On a rotary table's worm drive, the worm's bearings sit in a cartridge that screws into the housing by an M70 × 1.5 thread to set backlash; this part locks that thread against the housing's flat face and takes out its play. The worm pushes along its axis with up to 7.8 kN either way (939 Nm at the wheel / 0.1205 m). Measured from the housing's face, the room is a 100 mm bore with 18.3 mm of length, and a fitter works with a round bar through a side opening that runs from 5 to 34 mm, from 18 mm below the axis to 38 mm above it, its outer face 69 mm from the axis. Gear oil splashes here; 50 are needed a year.

The ring has to hold a thread tight against 7.8 kN and still be slackened through a small side opening. I turn it from C45, 96 mm outside, which leaves 2 mm all round in the 100 mm bore. Its 18 mm length gives twelve pitches of M70 × 1.5 and stays inside the 18.3 mm allowed.

Twelve radial holes of 10 mm take the bar. The opening lets a bar swing about 35°, so at 30° spacing there is always a hole in reach; eight holes, at 45°, could leave none. They lie 11 mm from the housing's face, not at mid-length: there a hole would start at 4 mm, partly behind the opening's edge at 5. Each is 8 mm deep plus a 3 mm drill point, which leaves 2 mm of the 13 mm wall before the thread.

The part in FreeCAD (millimetres):

```python
"""Lock ring. Z is the worm's axis and points away from the housing, whose face lies at Z = 180."""

from math import cos, radians, sin, tan
import FreeCAD as App
import Part
from FreeCAD import Vector


def circle_of(count, diameter, z):
    """Evenly spaced places on a bolt circle about Z."""
    angles = [radians(360 * k / count) for k in range(count)]
    return [Vector(diameter / 2 * cos(a), diameter / 2 * sin(a), z) for a in angles]


TWIST_POINT = 118
HOUSING_HALF = 180
CARTRIDGE_BACK = 204
ADJUSTER_D = 70
ADJUSTER_TRAVEL = 6
LOCK_RING_D, LOCK_RING_BACK, BAR_HOLE_DEPTH = 96, CARTRIDGE_BACK - ADJUSTER_TRAVEL, 8
LOCK_RING_CHAMFER = 0.5
LOCK_RING_HOLES = circle_of(12, LOCK_RING_D, 191)
CLEARANCE = 1  # the drill starts this far outside the ring


def half_section(*corners):
    """Half the section of a turned piece, from corners (diameter, z)."""
    points = [Vector(d / 2, 0, z) for d, z in corners]
    return Part.Face(Part.makePolygon(points + points[:1]))


def drilling(place, way, d, depth, angle=TWIST_POINT):
    """A blind hole that ends in the drill's point."""
    hole = Part.makeCylinder(d / 2, depth + CLEARANCE, place - way * CLEARANCE, way)
    point = Part.makeCone(d / 2, 0, d / 2 / tan(radians(angle / 2)), place + way * depth, way)
    return hole.fuse(point)


def inward(place):
    """The way from a place to the Z axis."""
    return Vector(-place.x, -place.y, 0).normalize()


def bar_holes(places, d):
    return [drilling(place, inward(place), d, BAR_HOLE_DEPTH) for place in places]


# Tightened against the housing, it takes the play out of the cartridge's thread
section = half_section(
    (ADJUSTER_D, HOUSING_HALF),
    (LOCK_RING_D - 2 * LOCK_RING_CHAMFER, HOUSING_HALF),
    (LOCK_RING_D, HOUSING_HALF + LOCK_RING_CHAMFER),
    (LOCK_RING_D, LOCK_RING_BACK - LOCK_RING_CHAMFER),
    (LOCK_RING_D - 2 * LOCK_RING_CHAMFER, LOCK_RING_BACK),
    (ADJUSTER_D, LOCK_RING_BACK),
)
ring = section.revolve(Vector(0, 0, 0), Vector(0, 0, 1), 360)
ring = ring.cut(bar_holes(LOCK_RING_HOLES, 10))

result = ring.removeSplitter()
Part.show(result)
```
